- Carries one of the four feet of a 1.2 t robot arm on its steel floor plate.
- Datum: the robot's vertical axis, with 0° through the middle of the foot.
- The foot's milled underside stands 12 mm above the plate and has metal from radius 368 mm out to 465 mm, less a 1.5 mm chamfer at the outer edge.
- Three M20 screws pass from foot to plate on an 860 mm circle, at -13°, -3° and +13°. Each may clamp with 210 kN.
- A 16 mm dowel may pass at +5° on the same circle. It locates the foot directly in the plate.
- Slurry splashes and sand collect here.
- 240 a year.

The pad is a packer in a heavily clamped joint, so it needs area, flatness and four holes. I cut it from 12 mm S235 plate by laser, which needs no tooling, then tumble it. Its two faces stay bare, because powder coat would creep under the clamping and slacken the screws. Against the slurry, the rim and its seams are painted once the foot is bolted down. No brush reaches the straight inner edge by then, so a bead of sealant, a little higher than the pad, is laid along it just before the foot is lowered.

The outline wraps the screws: radii of 44 mm round the outer two and a shallow bulge between them, about 281 × 91 mm in all. Its straight inner edge lies 375 mm from the axis, so the whole edge bears under the foot's metal.

Three screws clamp with up to 630 kN. The pad's outer corners stand out up to 8 mm past the foot, so roughly 20,700 mm² is clamped. That is a mean of 30 MPa, far below the steel's yield of 235.

The screw holes are 22 mm. The dowel hole is 18 mm, so the pad never fights the dowel for position.

The part in build123d (millimetres):

```python
"""Foot pad."""

import math
from functools import cache
from build123d import *

O = (0, 0)


def polar(r, angle, centre=O):
    return centre[0] + r * math.cos(math.radians(angle)), centre[1] + r * math.sin(math.radians(angle))


def point(side, level, spot=O):
    xyz = list(spot[:2])
    xyz.insert("XYZ".index(side[1]), level)
    return Vector(*xyz)


BASE_FACE = 47
PLATE_T = 35
BASE_CIRCLE = 860
LOBE_BOLTS = (-13, -3, 13)
LOBE_DOWEL = 5
PAD_T = BASE_FACE - PLATE_T
PAD_OUTLINE = [(*polar(BASE_CIRCLE / 2, -13), 44), (BASE_CIRCLE / 2, 0, 36), (*polar(BASE_CIRCLE / 2, 13), 44)]
PAD_HOLES = [*[(polar(BASE_CIRCLE / 2, a), 22) for a in LOBE_BOLTS], (polar(BASE_CIRCLE / 2, LOBE_DOWEL), 18)]


def arcs(outline, inset=0):
    """Start, middle and end of each corner's arc; straight lines join them."""
    normals = [math.degrees(math.atan2(d - b, c - a) - math.acos((r - s) / math.hypot(c - a, d - b)))
               for (a, b, r), (c, d, s) in zip(outline, [*outline[1:], outline[0]])]
    out = []
    for k, (a, b, r) in enumerate(outline):
        first, last = normals[k - 1], normals[k]
        sweep = (last - first) % 360 if r > 0 else -((first - last) % 360)
        out.append([polar(r - inset, first + sweep * f, (a, b)) for f in (0, 0.5, 1)])
    return out


def wire(side, level, outline, inset=0):
    bows = [[point(side, level, p) for p in arc] for arc in arcs(outline, inset)]
    return Wire([e for bow, after in zip(bows, [*bows[1:], bows[0]]) for e in (Edge.make_three_point_arc(*bow), Edge.make_line(bow[2], after[0]))])


def flat_piece(outline, thickness, holes):
    """A laser-cut piece with round holes: (spot, diameter)."""
    with BuildPart() as piece:
        extrude(Face(wire("+Z", 0, outline)), thickness, dir=(0, 0, 1))
        for spot, d in holes:
            with Locations(spot):
                Hole(d / 2)
    return piece.part


@cache
def make_foot_pad():
    return flat_piece(PAD_OUTLINE, PAD_T, PAD_HOLES)


result = make_foot_pad()
```
